Design the end rail of an easel's lid, the one at the hinge. The datum is the hinge axis, with the lid shut.

The lid's front face is 9 mm ahead of the axis; its frame runs from 15 mm below to 15 mm above. It is 256.4 mm wide outside. The lid's side rails are 14 mm thick and can be cut to suit your corners; their lower front corners are rounded to 10 mm, and yours should continue them. A plywood panel is glued on top. A lip, 8 mm from front to back, is glued below, its rear face 9 mm behind the axis.

At each end, an M4 × 35 screw on the axis clamps a 4.2 mm long bush hard against the rail. Each bush brings up to 300 N, horizontally and square to the rail. The lid is used in damp air. Make 2,000 a year.

The hinge screws run into the ends of the rail, along the grain, where wood threads hold badly. So I take the thread in steel: a cross dowel, 8 mm in diameter, sits in a hole from the rear face, 24 mm from each end. The screw reaches 30.8 mm into the rail and passes right through the dowel. Its own hole is 4.2 mm wide and 32 mm deep.

The rail is beech, 18 mm thick and 30 mm high, which puts the axis in the middle of the section. The ends have a single finger, 10 mm high, at mid-height. It reaches the outside of the lid, so the bush bears on the same piece that holds the dowel.

The lower front edge has the 10 mm radius of the sides, which leaves an 8 mm flat for the lip.

The model, in OpenSCAD:

```openscad
// Hinge rail, as in the shut lid, with its front to -Y. The origin is the middle of its underside; the hinge axis runs 15 mm above it.

$fn = 96;

HANDS = [1, -1];
FINGER = 10;  // pitch of the corner joints
FRONT_GAPS = [0, 2];
PIVOT_HOLE = 4.2;
SHIM = 0.8;
BOX_W = 258;
LID_W = BOX_W - 2 * SHIM;
FRAME_T = 14;
END_T = 18;
FRAME_H = 30;
HINGE_Z = FRAME_H / 2;
HEEL_R = 10;
// cross dowels take the hinge screws, this far from the rail's ends
DOWEL_X = 24;
DOWEL_D = 8;
DOWEL_L = 10;
eps = 0.01;

module finger_gaps() {
    for (h = HANDS, row = FRONT_GAPS)
        translate([h * LID_W / 2 - FRAME_T, -END_T / 2 - eps, row == 0 ? -eps : row * FINGER])
            cube([2 * FRAME_T, END_T + 2 * eps, FINGER + eps]);
}

module dowel_holes() {
    for (h = HANDS)
        translate([h * (LID_W / 2 - DOWEL_X), END_T / 2, HINGE_Z])
            rotate([90, 0, 0])
                translate([0, 0, -eps])
                    cylinder(h = (END_T + DOWEL_L) / 2 + eps, d = DOWEL_D + 0.1);
}

module pivot_holes() {
    for (h = HANDS)
        translate([h * LID_W / 2, 0, HINGE_Z])
            rotate([0, -h * 90, 0])
                translate([0, 0, -eps])
                    cylinder(h = 32 + eps, d = PIVOT_HOLE);
}

// section across the rail, with the heel rounded at the bottom of the front
module profile() {
    steps = $fn / 4;
    polygon(concat(
        [for (i = [0 : steps])
            let (a = 180 + 90 * i / steps)
            [-END_T / 2 + HEEL_R + HEEL_R * cos(a), HEEL_R + HEEL_R * sin(a)]],
        [[END_T / 2, 0], [END_T / 2, FRAME_H], [-END_T / 2, FRAME_H]]
    ));
}

difference() {
    rotate([90, 0, 90])
        linear_extrude(height = LID_W, center = true)
            profile();
    finger_gaps();
    dowel_holes();
    pivot_holes();
}
```
